Inside a tube loader, a shuttle takes one cassette, 82 x 96 mm and up to 0.15 kg, along 440 mm at 100 mm/s on a bed that also rocks 45 degrees each way. Heights w are from the bed's pivot and u runs forward: two 8 mm rods lie across at u = ±27, w = 5, the cassette's underside at w = 15 centred on u = -3, and a 6 mm wide GT2 belt, 1.34 mm thick over its teeth, runs at u = -44.5 with tooth tips at w = 4.9 and pulls with up to 18 N. A lift platform 26 x 70 mm rises through the middle at u = 0, and a tube pushed forward may drag on the cassette with at most 40 N, while a fixed hook 1 mm above its rear wall keeps it from tipping out. Fixed parts leave u = -50 to 42 free, but only to 38 below w = 10, and screw ends stand 2 mm into this space at the rear (w = 11) and at the front (w = 2); splashes of saline occur, and 300 are made a year.

Acetal slides on ground rods without grease and ignores saline, so the shuttle needs no separate bushes. It is milled in two set-ups, with the rod bores following in a jig.

The seat is a pocket 82.6 x 96.6 mm: 0.3 mm play round the cassette, with a 1.5 mm bevel to catch it as it is lowered. The rim is 3.5 mm high, and its thinnest side still takes the 40 N over nearly 100 mm of length.

A 34 x 78 mm opening passes the platform with 4 mm to spare on every side. Four feet carry the 8.2 mm rod bores. They span 110 mm along the rods. The belt pulls 17.5 mm outside the nearer rod, and so at most 71.5 mm beside the drag, even if all of that lay on the farther one. At a friction of 0.3 the shuttle would jam only from 110 / (2 x 0.3) = 183 mm, so it doesn't.

The belt lies in a channel 1.04 mm deep. A plate screwed below squeezes it by 0.3 mm, which holds it without a special belt end.

CAD program (build123d, mm):

```python
"""Carrier."""

import math
from build123d import *

RAIL_U = 27
RAIL_W = 5
SEAT_W = 15
BELT_U, BELT_W, PULLEY_R = -44.5, -0.5, 20 / math.pi
BELT_BACK = PULLEY_R + 0.38
BELT_TIP = PULLEY_R - 0.96
CLAMP_W = BELT_W + BELT_TIP
CLAMP_SCREWS, CARRIER_LEAD = [(-38, -7), (-38, 7)], 1.5
CASSETTE_U = -3
CASSETTE_D = 82
CASSETTE_W = 96
CUT = Mode.SUBTRACT
X, Y, Z = Vector(1, 0, 0), Vector(0, 1, 0), Vector(0, 0, 1)
ALONG = {"x": X, "y": Y, "z": Z}


def across(axis, at):
    """The sketch plane across an axis. Its coordinates are (y, z), (x, z) or (x, y)."""
    return {"x": Plane.YZ.offset(at), "y": Plane.XZ.offset(-at), "z": Plane.XY.offset(at)}[axis]


def block(x0, x1, y0, y1, z0, z1, mode=Mode.ADD):
    with Locations(((x0 + x1) / 2, (y0 + y1) / 2, (z0 + z1) / 2)):
        Box(abs(x1 - x0), abs(y1 - y0), abs(z1 - z0), mode=mode)


def rounds(axis, start, end, d, centres=((0, 0),), mode=Mode.ADD):
    with BuildSketch(across(axis, start)) as sketch:
        with Locations(*centres):
            Circle(d / 2)
    extrude(sketch.sketch, amount=end - start, dir=ALONG[axis], mode=mode)


def holes(axis, start, end, d, centres=((0, 0),)):
    rounds(axis, start, end, d, centres, CUT)


def pads(axis, start, end, size, centres=((0, 0),), radius=0, mode=Mode.ADD):
    with BuildSketch(across(axis, start)) as sketch:
        with Locations(*centres):
            RectangleRounded(*size, radius) if radius else Rectangle(*size)
    extrude(sketch.sketch, amount=end - start, dir=ALONG[axis], mode=mode)


def windows(axis, start, end, size, centres=((0, 0),), radius=0):
    pads(axis, start, end, size, centres, radius, CUT)


def grid(us, vs):
    return [(u, v) for u in us for v in vs]


deck, half = SEAT_W - 3.5, CASSETTE_W / 2 + 8
with BuildPart() as carrier:
    pads("z", deck, SEAT_W + 3.5, (88.5, 2 * half), [(CASSETTE_U - 0.25, 0)], 3)
    pads("z", RAIL_W - 6, deck, (12, 12), grid((-RAIL_U, RAIL_U), (7 - half, half - 7)), 1)
    pads("z", CLAMP_W, deck, (15, 24), [(-40, 0)], 1)
    block(-50, BELT_U + 3.3, -13, 13, 0, BELT_W + BELT_BACK - 0.3, CUT)  # the clamp squeezes the belt here
    windows("z", SEAT_W, SEAT_W + 4, (CASSETTE_D + 0.6, CASSETTE_W + 0.6), [(CASSETTE_U, 0)], 3)
    chamfer(carrier.faces().sort_by(Axis.Z)[-1].inner_wires()[0].edges(), CARRIER_LEAD)
    windows("z", deck, SEAT_W, (34, 78), radius=4)
    holes("y", -half, half, 8.2, [(-RAIL_U, RAIL_W), (RAIL_U, RAIL_W)])
    holes("z", CLAMP_W, SEAT_W, 3.4, CLAMP_SCREWS)
    holes("z", CLAMP_W + 6, SEAT_W, 6.5, CLAMP_SCREWS)

result = carrier.part
```
